This part guards the control electronics on the chest of a small walking robot that often falls on its front. Datum: the robot's middle, at hip-axis height, on the front face of the flat torso plate; sizes in mm.

- Fixing: four posts, 40 long and tapped M2, at 37 to each side, 60 and 81.5 high.
- Torso plate: 116 wide, top edge at 91.5.
- Electronics: from 39 to 85 high, standing up to 33 off the plate.
- Arm brackets sweep past at 64 from the middle.
- One 6.2 mm wire bundle enters each side, 9.25 ahead of the plate and about 65 high. It slides and tilts up and down as the arm moves.
- Three thin leads come down at the middle, just ahead of the plate.
- Blunt front corners, and a V mark that can be seen from across a table.
- Removable with a screwdriver; 1,500 a year.

With 1,500 a year and no deep shape, a folded box of 1 mm 5052-H32, laser cut and bent, needs no tool of its own.

The face sits on the posts, so its inside is 40 from the plate and 7 clear of the tallest part. Cheeks at 45° replace the square front corners, and their folds stiffen the face. The cover is 119 wide, which leaves 4.5 to the arm brackets. Its sides pass the torso plate's edges with 0.5 to spare and reach 0.75 over them, so no gap shows but for the two wire mouths.

Each side has a slot 7 wide for the 6.2 bundle. It is 34 high, because the bundle tilts and slides. A half-round notch of radius 9 in the lid's rear edge lets the three leads down. The lid is a separate flap that stops 0.5 above the sides, so no corner needs welding. The V is a cut 2 wide, made in the same laser run.

With closed slots the cover would still hang on the two arm bundles once its four screws were out. So each slot has a mouth 7 high at its lower end, cut through the 6.5 of sheet behind it to the rear edge. To take the cover off, each bundle is led down 14 to its mouth and held level, and the cover slides off forward. While the cover is on, the torso plate keeps the bundle from leaving by the mouth. The bundle can still slip 6 back into the mouth and catch under the sheet above it as the arm rises, so the arms' whole travel is still to be tried with the cover on.

The mouth leaves a tongue of sheet behind the slot, 6.5 wide and 27 long, held only at its top. Pushed in, it meets the torso plate's edge after 0.5 and springs back. Pulled out, it stays bent from about 8 N at its tip, so the bundle is led through the mouth and not tugged. The mouth's corners are rounded to spare the wires.

The model, in build123d:

```python
"""Chest cover."""

import math
from build123d import *

SHEET = 1
BEND_R = 1
BEND = SHEET + BEND_R  # from the start of a square bend to the outer face beyond it
RELIEF_W = 1.2
RELIEF_DEEP = RELIEF_W / 2
CORNER_R = 1
M2_HOLE = 2.3
CASE_H = 40.5
FACE = CASE_H / 2
COVER_HALF, COVER_FRONT_HALF, COVER_TOP = 59.5, 40.4, 92
CHEST_BOTTOM, CHEST_SPACER = 31.5, 40
LID_GAP = 0.5
COVER_LAP = 0.75  # the sides reach over the torso plates' edges
COVER_SCREWS = [(x, z) for x in (-37, 37) for z in (60, 81.5)]
V_HALF, V_TOP, V_POINT, V_CUT = 30, 68.5, 57.5, 2
ARM_SLOT = (-30.5, 64.5, 7, 34)  # place from the torso's mid-depth, which is FACE + SHEET behind the plate's front face (minus is forward); height above the hips; the slot's width and height
NOTCH_R = 9
FINGER_NOTCH, NOTCH_CORNER_R = (24, 15), 3  # only for a back cover, which add_cover can also draw; not cut here
LEAD_NOTCH_W = 13
BATTERY_Z = 70.5
SWITCH_X = 21
FOOTED = (Align.CENTER, Align.MIN)


def fold(sheet, at, heading, width, angle=90, relief=False):
    """Adds a bend that starts at a point of a flat of the piece in hand, and gives the plane of the flange: x along the bend, y away from it."""
    edge = Plane(sheet.location * Pos(*at) * Rot(0, 0, heading - 90))
    if relief:
        with BuildSketch(edge) as notch:
            Rectangle(width + 2 * RELIEF_W, 2 * BEND, align=FOOTED)
            with GridLocations(width + RELIEF_W, 0, 2, 1):
                Circle(RELIEF_DEEP)
        extrude(notch.sketch, SHEET, mode=Mode.SUBTRACT)
    centre = BEND if angle > 0 else -BEND_R
    with BuildSketch(Plane(edge.origin, edge.x_dir, -edge.y_dir)) as section:
        Rectangle(width, SHEET, align=FOOTED)
    revolve(section.sketch, Axis(edge.origin + edge.z_dir * centre, edge.x_dir * math.copysign(1, angle)), abs(angle))
    return Plane(edge.location * Pos(0, 0, centre) * Rot(angle, 0, 0) * Pos(0, 0, -centre))


def outer_corners(sketch):
    """The two corners of a flange that lie furthest from its bend."""
    return sketch.vertices().group_by(Axis.Y)[-1]


def holes(points, d=M2_HOLE):
    with Locations(*points):
        Circle(d / 2, mode=Mode.SUBTRACT)


def add_cover(spacer, bottom, chest):
    """A flat face, two cheeks at 45 degrees with short sides, and a lid. Origin on the outer face, level with the hips; y up, z inward."""
    setback, cheek_deep, depth = BEND * math.tan(math.radians(22.5)), COVER_HALF - COVER_FRONT_HALF, spacer + SHEET
    half, high = COVER_FRONT_HALF - setback, COVER_TOP - SHEET - LID_GAP - bottom
    cheek_l = cheek_deep * math.sqrt(2) - 2 * setback
    lid_half = half - RELIEF_W - SHEET
    with BuildSketch() as face:
        with Locations((0, bottom)):
            Rectangle(2 * half, high, align=FOOTED)
        holes(COVER_SCREWS)
        if chest:
            slope = math.atan2(V_TOP - V_POINT, V_HALF)
            dx, dy, mitre = V_CUT / 2 * math.sin(slope), V_CUT / 2 * math.cos(slope), V_CUT / 2 / math.cos(slope)
            end = [(V_HALF + dx, V_TOP - dy), (V_HALF - dx, V_TOP + dy)]
            Polygon((0, V_POINT - mitre), *end, (0, V_POINT + mitre), *[(-x, y) for x, y in reversed(end)], align=None, mode=Mode.SUBTRACT)
        else:
            with Locations((SWITCH_X, bottom)):
                RectangleRounded(FINGER_NOTCH[0], 2 * FINGER_NOTCH[1], NOTCH_CORNER_R, mode=Mode.SUBTRACT)
            fillet(face.vertices().group_by(Axis.Y)[0].filter_by(lambda v: abs(v.X) < half - SHEET), CORNER_R)
    extrude(face.sketch, SHEET)
    for side in (1, -1):
        flanks = [(-high / 2, high / 2)]
        with BuildSketch(cheek_plane := fold(Plane.XY, (side * half, bottom + high / 2), 90 - side * 90, high, 45)) as cheek:
            Rectangle(high, cheek_l, align=FOOTED)
            if not chest and side < 0:  # on a back cover only: a notch parts this side in two
                notch = BATTERY_Z - bottom - high / 2
                flanks = [(-high / 2, notch - LEAD_NOTCH_W / 2), (notch + LEAD_NOTCH_W / 2, high / 2)]
                with Locations((notch, cheek_l)):
                    SlotCenterToCenter(cheek_l, LEAD_NOTCH_W, rotation=90, mode=Mode.SUBTRACT)
        extrude(cheek.sketch, SHEET)
        for start, end in flanks:
            with BuildSketch(fold(cheek_plane, ((start + end) / 2, cheek_l), 90, end - start, 45)) as flank:
                Rectangle(end - start, depth + COVER_LAP - cheek_deep - setback, align=FOOTED)
                fillet(outer_corners(flank), 2 * CORNER_R)
                if chest:
                    slot = (side * (bottom + high / 2 - ARM_SLOT[1]), depth + FACE + SHEET + ARM_SLOT[0] - cheek_deep - setback)
                    mouth = slot[0] + side * (ARM_SLOT[3] - ARM_SLOT[2]) / 2  # at the slot's lower end, open to the rear edge: the cover comes off past the wires
                    with Locations(slot):
                        SlotOverall(ARM_SLOT[3], ARM_SLOT[2], mode=Mode.SUBTRACT)
                    with Locations((mouth, slot[1])):
                        Rectangle(ARM_SLOT[2], depth, align=FOOTED, mode=Mode.SUBTRACT)
                    fillet(flank.vertices().filter_by(lambda v: abs(v.X - mouth) < ARM_SLOT[2] and v.Y > slot[1] + SHEET), 2 * CORNER_R)
            extrude(flank.sketch, SHEET)
    with BuildSketch(fold(Plane.XY, (0, COVER_TOP - BEND), 90, 2 * lid_half, relief=True)) as lid:
        reach = depth - BEND - LID_GAP
        rim = [(COVER_FRONT_HALF + BEND - SHEET, 0), (COVER_HALF - SHEET / 2, cheek_deep - BEND + SHEET / 2), (COVER_HALF - SHEET / 2, reach)]
        Polygon(*rim, *[(-x, y) for x, y in reversed(rim)], align=None)
        if chest:
            holes([(0, reach)], 2 * NOTCH_R)
    extrude(lid.sketch, SHEET)


with BuildPart() as cover:
    add_cover(CHEST_SPACER, CHEST_BOTTOM, chest=True)

result = cover.part
```
